Please design the small wheel for the casters of a pool-floor robot. The fork swivels a few degrees and has no trail. The wheel itself must therefore make it swing: its contact with the floor has to lie at least 6 mm to one side of the fork's middle, so that tile joints and liner seams tug it round.

Measure from the axle's centre, midway between the cheeks. The floor is 22.5 mm below. The cheeks' inner faces are at ±10.5 mm, and the fork's roof is 25.5 mm above. The axle is a 7.0 mm plastic pin, snapped into the fork.

The worst load is the robot full of water resting on this wheel, 50 N. It turns slowly in chlorinated water with sand about, and nobody will grease it. Two per robot make 100,000 a year.

The wheel runs directly on its pin, wet and without grease. Acetal suits that: it slides well and hardly swells. It is injection moulded between two mould halves that part at the web and at the crest of the rim.

A raised rim 45 mm across and 3.4 mm wide stands at one edge of the 18 mm wheel. It touches the floor about 7.3 mm from the middle, which gives the seams their lever. Its corners are rounded by 1.6 mm. The rest of the tread is 37 mm across and stays clear of a flat floor.

The hub is 20.2 mm long, which leaves 0.4 mm to each cheek and keeps the wheel from wandering. The bore is 7.3 mm in the middle and opens to 7.5 mm at both ends, so each core pin draws out and sand has some room. A 2.4 mm web joins hub and rim, which saves a thick middle that would sink as it cools.

CAD program (FreeCAD, mm):

```python
"""Caster wheel. The origin is the axle's centre, midway between the cheeks; Z runs along the axle, toward the edge with the raised rim."""

import math

import FreeCAD as App
import Part
from FreeCAD import Vector

CASTER_R = 22.5
CASTER_TREAD_R = 18.5
CASTER_W = 18
FORK_IN = 10.5
AXLE_D = 7


def outline(points):
    """A polygon in the XZ plane; a third number rounds that corner."""
    corners = [Vector(p[0], 0, p[1]) for p in points]
    edges = []
    ends = []
    for i, (u, v, *radius) in enumerate(points):
        corner = corners[i]
        if radius and radius[0]:
            a = (corners[i - 1] - corner).normalize()
            b = (corners[(i + 1) % len(corners)] - corner).normalize()
            half = a.getAngle(b) / 2
            setback = radius[0] / math.tan(half)
            start, end = corner + a * setback, corner + b * setback
            middle = corner + (a + b).normalize() * (radius[0] / math.sin(half) - radius[0])
            ends.append((start, end, Part.Arc(start, middle, end).toShape()))
        else:
            ends.append((corner, corner, None))
    for i, (start, end, arc) in enumerate(ends):
        if arc:
            edges.append(arc)
        edges.append(Part.LineSegment(end, ends[(i + 1) % len(ends)][0]).toShape())
    return Part.Face(Part.Wire(edges))


def turned(points):
    """Revolves a half section (radius, height) about Z."""
    return outline(points).revolve(Vector(0, 0, 0), Vector(0, 0, 1), 360)


w, bore, hub, r = CASTER_W / 2, AXLE_D / 2 + 0.15, FORK_IN - 0.4, CASTER_TREAD_R
wheel = turned([(bore, 0), (bore + 0.11, -hub), (bore + 2.2, -hub), (bore + 2.4, -1.2, 1), (r - 2.7, -1.2, 1), (r - 2.4, -w), (r - 0.2, -w, 0.6), (r, w - 3.6, 0.8),
                (CASTER_R, w - 3.4, 1.6), (CASTER_R, w, 1.6), (r - 2.4, w), (r - 2.7, 1.2, 1), (bore + 2.4, 1.2, 1), (bore + 2.2, hub), (bore + 0.11, hub)])

result = wheel
Part.show(result)
```
